Two position sensors need a fixed seat along the side of a steel guide rail, with their 2 mm leads held so that they can't reach the moving carriage. Lengths run from the rail's chamber end, heights from its two M3 side threads at 45 and 118 mm, which are 4.5 mm deep: an arm of the mount ends at 26 mm, the mount's lip lies 10 mm below and the rail ends at 150. A 5 x 5 x 25 mm sensor starts at 70 mm with M1.6 screws at 80 and 90, its centre 4 mm from the rail's side and its upper face 10 mm up; a plate with the second sensor takes two M3, 9 mm apart about 137.5 mm, on the outer side at thread height. The second sensor is 7 mm thick and lies against the plate's inner face, so its lead comes down at 137.5 mm, 3.5 mm in from the outer side. The parts weigh a few grams, and 300 sets are built a year.

Nothing here is loaded, but both sensors must keep their places relative to one another. One straight bar does that, milled from 12 mm square 6061-T6, from 27 to 145 mm along the rail.

Its top is 6 mm above the threads. A groove 5.2 mm wide and 1 deep guides the 5 mm sensor and puts its face at 10 mm. The M1.6 threads are in the groove's floor, and the outer side has the M3 threads for the other sensor's plate.

The two mounting screws are sunk 3.5 mm. An M3 x 12 then enters the steel by 3.5 of its 4.5 mm of thread.

Slots 1.8 mm wide grip the 2 mm leads without clips. One runs lengthwise from the small sensor to the bar's end, and the other goes straight down behind the plate.

CAD program (FreeCAD, mm):

```python
"""Sensor rail, a bar on the guide rail's side. y = 0 lies on that side, z = 0 is the bar's top, 6 above the guide rail's side threads, and x runs from the guide rail's chamber end."""

import FreeCAD as App
import Part
from FreeCAD import Vector

PITCH = {1.6: 0.35, 2: 0.4, 2.5: 0.45, 3: 0.5, 4: 0.7, 5: 0.8, 6: 1.0}
CLEAR = {1.6: 1.8, 2: 2.4, 2.5: 2.7, 3: 3.4, 4: 4.5, 5: 5.5}
COUNTERBORE = {1.6: 3.2, 2.5: 5.0, 3: 6.0, 4: 7.4, 5: 9.5}
SIDE_HOLES = (45, 118)
SENSOR_RAIL_ENDS = (27, 145)
SENSOR_RAIL_W = 12
SENSOR_GROOVE_Y, SENSOR_GROOVE_W, SENSOR_GROOVE_DEPTH = 4, 5.2, 1
SENSOR_RAIL_SINK, TAB_THREAD, LIMIT_THREAD = 3.5, 6, 3.5
SENSOR_LEAD_D, LEAD_SLOT_W, LEAD_SLOT_DEPTH = 2, 1.8, 2.2  # open slots grip the leads
HOME_X = 137.5
HOME_W = 7
TAB_PITCH = 9
LIMIT_X = 70
LIMIT_L = 25
LIMIT_HOLES = (10, 20)
LIMIT_SLOT_X, HOME_SLOT_REACH = LIMIT_X + LIMIT_L + 2, (HOME_W + SENSOR_LEAD_D) / 2
DOWN = Vector(0, 0, -1)
INWARD = Vector(0, 1, 0)


def sink(d, depth, point, way):
    return Part.makeCylinder(d / 2, depth, point, way)


def drilled_depth(size, thread):
    return thread + 2.5 * PITCH[size]


def tapped(size, thread, point, way):
    return [
        sink(size, thread, point, way),
        sink(size - PITCH[size], drilled_depth(size, thread), point, way),
    ]


def lead_slot(x, y, z, x_open):
    """A slot along the bar with a round end at x, open at x_open."""
    r = LEAD_SLOT_W / 2
    a, b = Vector(x + r, y + r, z), Vector(x + r, y - r, z)
    c, d = Vector(x_open, y - r, z), Vector(x_open, y + r, z)
    wire = Part.Wire([
        Part.Arc(a, Vector(x, y, z), b).toShape(),
        Part.LineSegment(b, c).toShape(),
        Part.LineSegment(c, d).toShape(),
        Part.LineSegment(d, a).toShape(),
    ])
    return Part.Face(wire).extrude(DOWN * LEAD_SLOT_DEPTH)


start, end = SENSOR_RAIL_ENDS
part = Part.makeBox(end - start, SENSOR_RAIL_W, SENSOR_RAIL_W, Vector(start, -SENSOR_RAIL_W, -SENSOR_RAIL_W))

cuts = [
    Part.makeBox(
        end - start, SENSOR_GROOVE_W, 2 * SENSOR_GROOVE_DEPTH,
        Vector(start, -SENSOR_GROOVE_Y - SENSOR_GROOVE_W / 2, -SENSOR_GROOVE_DEPTH),
    )
]
for x in SIDE_HOLES:
    point = Vector(x, -SENSOR_RAIL_W, -SENSOR_RAIL_W / 2)
    cuts.append(sink(CLEAR[3], SENSOR_RAIL_W, point, INWARD))
    cuts.append(sink(COUNTERBORE[3], SENSOR_RAIL_SINK, point, INWARD))
for x in (HOME_X - TAB_PITCH / 2, HOME_X + TAB_PITCH / 2):
    cuts += tapped(3, TAB_THREAD, Vector(x, -SENSOR_RAIL_W, -SENSOR_RAIL_W / 2), INWARD)
for x in LIMIT_HOLES:
    cuts += tapped(1.6, LIMIT_THREAD, Vector(LIMIT_X + x, -SENSOR_GROOVE_Y, -SENSOR_GROOVE_DEPTH), DOWN)
cuts.append(lead_slot(LIMIT_SLOT_X, -SENSOR_GROOVE_Y, -SENSOR_GROOVE_DEPTH, end + LEAD_SLOT_W))
cuts.append(
    Part.makeBox(
        LEAD_SLOT_W, 2 * HOME_SLOT_REACH, SENSOR_RAIL_W,
        Vector(HOME_X - LEAD_SLOT_W / 2, -SENSOR_RAIL_W - HOME_SLOT_REACH, -SENSOR_RAIL_W),
    )
)
for tool in cuts:
    part = part.cut(tool)

result = part.removeSplitter()
Part.show(result)
```
